We need the fixed foot of a fire water cannon, 1,000 a year. It leads water up from the site flange and carries the turning body. Heights count from the inlet face.

- Below: DN80 PN16 flange, 200 mm across, bore 80, eight M16 bolts on a 160 circle, 22.5° off the axes. Nuts sit on 30 mm washers; the bolts suit a 20 mm flange.
- Above: a steel swivel sleeve stands at 154 mm, with bore 72 and a face seal in its corner. Six M5 screws on a 96 circle reach 9 mm down. A worm wheel's hub, bore 104, also rests at 154, inside a case hole of 113 mm. The waterway there is 60 mm.
- Between: a plastic cover turns round the part, with its floor at 74 and a 96 mm hole.

Loads are 1.0 MPa of water and 1.27 kN of recoil through a point 153 mm out and 258 up, at any tilt. It stands in spray.

A hollow, flanged shape at this volume suits a gravity die casting in A356, cast lying round a sand core. Both flange faces carry draft and stock, and both ends are turned afterwards.

The bore narrows from 80 to 60 mm between heights 30 and 125, so the water speeds up gradually. The neck is smallest there, 74 mm outside, with a 7 mm wall. The recoil passes 203 mm away and bends it with 257 N m, which is 11 MPa on a section modulus of 22,600 mm³.

The head is 110 mm across: wide enough to carry the wheel's hub and small enough for the case hole. A 3.5 mm pilot centres the sleeve. The M5 threads are 10.5 mm deep for the 9 mm of screw.

The nut seat is turned flat outside 126 mm, which clears the washers by 2 mm. A 144 mm ring, its top falling from 72 at the neck to 70 at the rim, lies under the cover's 96 mm hole and shields it from spray from below.

The part in build123d (millimetres):

```python
"""Base."""

import functools
import math
from build123d import *

PAN_Z = 208  # the swivel's datum face, from which SLEEVE_END counts
WATERWAY = 60
CAST_STOCK = 1.5
CAST_DRAFT = 2
FLANGE_D, FLANGE_T, INLET_D = 200, 20, 80
BOLT_CIRCLE = 160
BOLT_HOLE = 18
BOLT_COUNT = 8
SLEEVE_END = -54
PILOT_PLAY = 0.06
SWIVEL_SCREWS = 6
SWIVEL_SCREW = 5
SEAL_BORE = 72
SLEEVE_CIRCLE = 96
MATE_PILOT = 3.5
TAP_DEPTH, TAP_HOLE_DEPTH = 10.5, 12  # blind M5 holes
BASE_TOP = PAN_Z + SLEEVE_END
BASE_RING_D, BASE_RING_Z, BASE_HEAD_D, NUT_SEAT_D, BASE_FILLET = 144, (60, 70), 110, 126, 4
BASE_NECK = [(108, 26), (100, 32), (92, 56), (BASE_RING_D, BASE_RING_Z[0]), (BASE_RING_D, BASE_RING_Z[1]), (86, 72), (74, 125), (BASE_HEAD_D, BASE_TOP - 16)]
BASE_BORE = [(INLET_D, 30), (WATERWAY, 125)]
SHIELD_D = 110


def tan(degrees):
    return math.tan(math.radians(degrees))


def polar(r, degrees):
    return r * math.cos(math.radians(degrees)), r * math.sin(math.radians(degrees))


def chamfered(corners):
    """The (diameter, z) corners of an outline, with each chamfer worked in."""
    points = []
    for k, (d, z, *size) in enumerate(corners):
        if not size:
            points.append((d, z))
            continue
        for other in (corners[k - 1], corners[(k + 1) % len(corners)]):
            share = size[0] / math.hypot((other[0] - d) / 2, other[1] - z)
            points.append((d + (other[0] - d) * share, z + (other[1] - z) * share))
    return points


def half_section(corners, rounded=(), radius=0):
    """Half the section of a round piece, in the XZ plane."""
    with BuildSketch(Plane.XZ) as section:
        Polygon(*[(d / 2, z) for d, z in chamfered(corners)], align=None)
        if rounded:
            fillet([v for v in section.vertices() if any(math.dist((2 * v.X, v.Y), p) < 0.01 for p in rounded)], radius)
    return section.sketch


def band(d1, d2, z1, z2):
    """Half the section of a plain ring or groove."""
    return half_section([(d1, z1), (d2, z1), (d2, z2), (d1, z2)])


def swivel_circle(d, z=0):
    return [Pos(*polar(d / 2, 360 / SWIVEL_SCREWS * (k + 0.5)), z) for k in range(SWIVEL_SCREWS)]


def bolt_circle(z):
    return [Rot(0, 0, 360 / BOLT_COUNT * (k + 0.5)) * Pos(BOLT_CIRCLE / 2, 0, z) for k in range(BOLT_COUNT)]


def blind_thread(d, pitch, depth, drilled):
    """Half the section of a tapped hole that enters at z = 0, with the drill's point."""
    core = d - pitch
    return half_section([(0, 0), (d, 0), (d, -depth), (core, -depth), (core, -drilled), (0, -drilled - core / 2 / tan(70))])


@functools.cache
def tapped_hole(d=SWIVEL_SCREW, pitch=0.8, depth=TAP_DEPTH, drilled=TAP_HOLE_DEPTH):
    with BuildPart() as hole:
        revolve(blind_thread(d, pitch, depth, drilled), Axis.Z)
    return hole.part


def drafted_disc(d, z1, z2):
    """A flange with stock on both faces, thickest at the die's parting, the XZ plane."""
    lean = d / 2 * tan(CAST_DRAFT)
    with BuildPart() as disc:
        with BuildSketch(Plane.YZ):
            Polygon((0, z1 - lean), (d, z1 + lean), (d, z2 - lean), (0, z2 + lean), (-d, z2 - lean), (-d, z1 + lean), align=None)
        extrude(amount=d, both=True)
        Cylinder(d / 2, 4 * d, mode=Mode.INTERSECT)
    return disc.part


def base_casting():
    """The base as it leaves the die, with stock on both ends and under the nuts."""
    top = BASE_TOP + MATE_PILOT + CAST_STOCK
    corners = [(0, FLANGE_T), (NUT_SEAT_D, FLANGE_T), (NUT_SEAT_D - 6, FLANGE_T + 5), *BASE_NECK, (BASE_HEAD_D, BASE_TOP + CAST_STOCK),
               (SEAL_BORE + 16, BASE_TOP + CAST_STOCK + 1), (SEAL_BORE + 2, top), (WATERWAY, top + 0.8), (0, top + 0.8)]
    with BuildPart() as casting:
        revolve(half_section(corners, BASE_NECK, BASE_FILLET), Axis.Z)
        add(drafted_disc(FLANGE_D, -1, FLANGE_T + 1))
        add(base_core(), mode=Mode.SUBTRACT)
    return casting.part


def base_core(beyond=30):
    with BuildPart() as core:
        revolve(half_section([(0, -beyond), (INLET_D, -beyond), *BASE_BORE, (WATERWAY, BASE_TOP + beyond), (0, BASE_TOP + beyond)]), Axis.Z)
    return core.part


def mate_trim():
    """What is cut from the head to leave the face and pilot that the sleeve sits on; z = 0 is that face."""
    pilot, over = SEAL_BORE - PILOT_PLAY, SHIELD_D + 10
    with BuildPart() as trim:
        revolve(half_section([(0, MATE_PILOT), (pilot, MATE_PILOT, 0.4), (pilot, 0), (over, 0), (over, 10), (0, 10)]), Axis.Z)
    return trim.part


over = FLANGE_D + 10
with BuildPart() as base:
    add(base_casting())
    revolve(band(0, over, -10, 0), Axis.Z, mode=Mode.SUBTRACT)
    revolve(half_section([(NUT_SEAT_D, FLANGE_T), (over, FLANGE_T), (over, FLANGE_T + 7), (NUT_SEAT_D - 14, FLANGE_T + 7)]), Axis.Z, mode=Mode.SUBTRACT)
    with Locations((0, 0, BASE_TOP)):
        add(mate_trim(), mode=Mode.SUBTRACT)
    with Locations(*bolt_circle(FLANGE_T)):
        Hole(BOLT_HOLE / 2, FLANGE_T)
    with Locations(*swivel_circle(SLEEVE_CIRCLE, BASE_TOP)):
        add(tapped_hole(), mode=Mode.SUBTRACT)

result = base.part
```
